- Closes the terminal pocket at the back of a motor spindle and carries its three electrical sockets.
- Datum: spindle axis, seen from behind, x right, y up.
- Seat in the housing: recess 144.4 × 111.4 mm, corners R6, 5 mm deep, centred at (0, −16.5). The plate should lie flush.
- Pocket: 132 × 76 mm, centred at (0, −18). A 1.5 mm O-ring runs 4 mm outside its edge.
- Housing threads: M4 at (±50, 30) and (±50, −65).
- Power socket: 30 mm body, 43 mm square flange, four 3.4 mm holes on a 35 mm square, 30 × 2 mm O-ring under the flange.
- Two M12 sockets with M16×1.5 shells, 19 mm across flats.
- Load: plugging by hand. Wood dust, coolant splash.
- Needed: 300 a year.

A flat plate does the job, milled from 6061-T6 and anodised. It measures 144 × 111 × 5 mm with R6 corners, which leaves 0.2 mm all round in the recess and brings it flush.

The plate needs a sure earth: the power socket carries 380 V, and anodising insulates the plate from the earthed housing. The four M4 screws make the bond. On the outer face a 9 mm circle round each 4.5 mm hole is masked from anodising, so that a spring lock washer, 7.6 mm across, sits on bare metal under the screw's head. Bare circles on the inner face wouldn't do: the film round them stands about 0.01 mm higher and would keep them off the housing. The washers take the place of thread locker, which could insulate the threads, and a smear of grease keeps coolant off the bare rims. The housing's designer is asked to keep the four M4 threads free of anodising too.

Five millimetres also lets the sockets screw straight into the plate. The M16×1.5 shells get 3.3 turns and the M3 threads for the power socket have ten, so no nuts are needed in the pocket.

The power socket stands at (−46, −37), the two round ones at (40, −36) and (4, 2). The nearest pair is 52 mm apart, enough for fingers round a plug.

Under the power flange a recess of 35.4 × 1.5 mm squeezes the 2 mm O-ring by 25%. The four 4.5 mm screw holes lie outside the pocket's O-ring and need no seals of their own. The four M3 threads do: they run through the plate into the sealed side, outside the socket's O-ring, and coolant can creep along them. Their screws are therefore set in a medium-strength thread locker that also seals.

The part in build123d (millimetres):

```python
"""Connector plate."""

from collections import namedtuple
from build123d import *

BODY = 150
LEDGE = 42
HALF = BODY / 2
PLATE_W, PLATE_H, PLATE_R, PLATE_T = 144, 111, 6, 5  # sunk in the rear face
PLATE_Y = (LEDGE - HALF) / 2
POWER_XY = (-46, -37)
SIGNAL_XY, ENCODER_XY = (40, -36), (4, 2)
Holes = namedtuple("Holes", "along places d depth counterbore tap pitch tap_depth ream", defaults=[None, 0, 0, 0, False])
COARSE = {2: 0.4, 3: 0.5, 4: 0.7, 5: 0.8, 6: 1, 8: 1.25}
FORE = (0, 0, -1)


def tapped(along, places, size, length, depth=None, counterbore=None):
    d, pitch = size if isinstance(size, tuple) else (size, COARSE[size])
    return Holes(along, places, round(d - pitch + 0.01, 1), depth or length + 3 * pitch, counterbore, d, pitch, length)


def both_sides(x, heights, stations):
    return [(side * x, y, z) for side in (-1, 1) for y in heights for z in stations]


def drill(features):
    for holes in features:
        with Locations(*[Plane(place, z_dir=-Vector(holes.along)) for place in holes.places]):
            Cylinder(holes.d / 2, holes.depth, align=BELOW, mode=Mode.SUBTRACT)
            for d, depth in filter(None, [holes.tap and (holes.tap, holes.tap_depth), holes.counterbore]):
                Cylinder(d / 2, depth, align=BELOW, mode=Mode.SUBTRACT)


BELOW = (Align.CENTER, Align.CENTER, Align.MAX)
LID_SCREWS = (50, [30, -65])
POWER_SCREWS = [(x, y) for x in (-17.5, 17.5) for y in (-17.5, 17.5)]
POWER_CUTOUT = 30.4
POWER_RECESS = (35.4, 1.5)
PLATE_HOLES = [
    Holes(FORE, both_sides(*LID_SCREWS, [PLATE_T]), 4.5, PLATE_T + 1),  # earth: 9 round each stays bare on the outer face
    tapped(FORE, [(POWER_XY[0] + x, POWER_XY[1] + y, PLATE_T) for x, y in POWER_SCREWS], 3, PLATE_T + 1),  # sealed by thread locker
    tapped(FORE, [(*SIGNAL_XY, PLATE_T), (*ENCODER_XY, PLATE_T)], (16, 1.5), PLATE_T + 3),
]

with BuildPart() as plate:
    with BuildSketch():
        with Locations((0, PLATE_Y)):
            RectangleRounded(PLATE_W, PLATE_H, PLATE_R)
    extrude(amount=PLATE_T)
    with Locations((*POWER_XY, PLATE_T)):
        CounterBoreHole(POWER_CUTOUT / 2, POWER_RECESS[0] / 2, POWER_RECESS[1])
    drill(PLATE_HOLES)

result = plate.part
```
